This part holds one folding handle on the side of a 20 kg RF unit. Any one handle must bear the whole unit: 200 N, anywhere along the grip.

The pivot axis lies 6.5 mm off the side panel. Two arms, 12 mm wide and 9.4 mm thick, with inner faces 119.2 mm apart, carry the grip 60 mm from the axis. Each turns on a 6 x 20 mm shoulder screw with an M5 thread 9.5 mm long; a wave washer takes 0.7 mm of the shoulder.

Folded, the arms lie along the panel, the grip starts 48 mm from the axis, and nothing may stand out more than 13 mm. Swung out to 92°, the arms must stop and carry, with the hand pulling away from the folded side. The panel offers three M5 threads, 32 mm apart, on a line 6 mm from the axis toward the folded side.

We need 1,600 a year for indoor use.

The arms need a stop that takes the full load, so the stop is part of the block. It is milled from 6061 and powder coated, 138 x 58 mm and 13 mm thick, the depth allowed when folded.

Both ends are cut back 9.4 mm to let the arms lie inside the outline. Each cut ends in a ledge 6.23 mm from the pivot axis, where an arm of 6 mm half width lands at 92°. The ledges take 200 x 60 / 6.5 = 1.8 kN. With all of it on one ledge, the 17.8 mm of metal behind bends to about 13 MPa.

Each pivot has a 6 mm bore, 9.9 mm deep, ahead of its M5 thread. The screw's shoulder bears there; bending at the thread's 4 mm root would give over three times the stress.

The block reaches 24 mm beyond the axis on the loaded side. That puts its edge 30 mm from the screws, which then share 200 x 66.5 / 30 = 0.44 kN.

The part in FreeCAD (millimetres):

```python
"""Handle base."""

import math
import FreeCAD as App
import Part
from FreeCAD import Vector

SIDES = -1, 1  # the block's two ends, along x
CLEAR = {3: 3.4, 4: 4.5, 5: 5.5, 6: 6.6}
HANDLE_L, HANDLE_T, HANDLE_BELOW, HANDLE_ABOVE = 138, 13, 24, 34
HANDLE_HOLES, HANDLE_SINK = [(x, 6) for x in (-32, 0, 32)], (9.5, 6)
PIVOT_D = 6
SHOULDER = 20
PIVOT_THREAD = 5
ARM_W = 12
ARM_T = 9.4
WAVE_GAP = 0.7
PIVOT_SUNK = SHOULDER - ARM_T - WAVE_GAP  # the shoulder bears in the base, and keeps bending off the thread
GRIP_L = HANDLE_L - 2 * ARM_T
HANDLE_TAP, HANDLE_SWING = 12, 92
DROOP = math.radians(HANDLE_SWING - 90)
LEDGE = round((ARM_W + HANDLE_T * math.sin(DROOP)) / 2 / math.cos(DROOP), 2)  # the arms come down on it when the handle stands out


def round_bar(d, start, end, side):
    base_point = Vector(side * (GRIP_L / 2 + start), 0, HANDLE_T / 2)
    return Part.makeCylinder(d / 2, end - start, base_point, Vector(side, 0, 0))


base = Part.makeBox(HANDLE_L, HANDLE_ABOVE + HANDLE_BELOW, HANDLE_T, Vector(-HANDLE_L / 2, -HANDLE_BELOW, 0))
base = base.makeFillet(1, [e for e in base.Edges if e.BoundBox.ZLength > HANDLE_T / 2])

cuts = []
for s in SIDES:
    corner = Vector(s * HANDLE_L / 2 - ARM_T, -LEDGE, 0)
    cuts.append(Part.makeBox(2 * ARM_T, 2 * HANDLE_ABOVE, HANDLE_T, corner))
for x, y in HANDLE_HOLES:
    cuts.append(Part.makeCylinder(CLEAR[5] / 2, HANDLE_T, Vector(x, y, 0)))
    cuts.append(Part.makeCylinder(HANDLE_SINK[0] / 2, HANDLE_SINK[1], Vector(x, y, HANDLE_T - HANDLE_SINK[1])))
for s in SIDES:
    cuts.append(round_bar(PIVOT_D, -PIVOT_SUNK, 0, s))
    cuts.append(round_bar(PIVOT_THREAD, -PIVOT_SUNK - HANDLE_TAP, 0, s))
for tool in cuts:
    base = base.cut(tool)

result = base
Part.show(result)
```
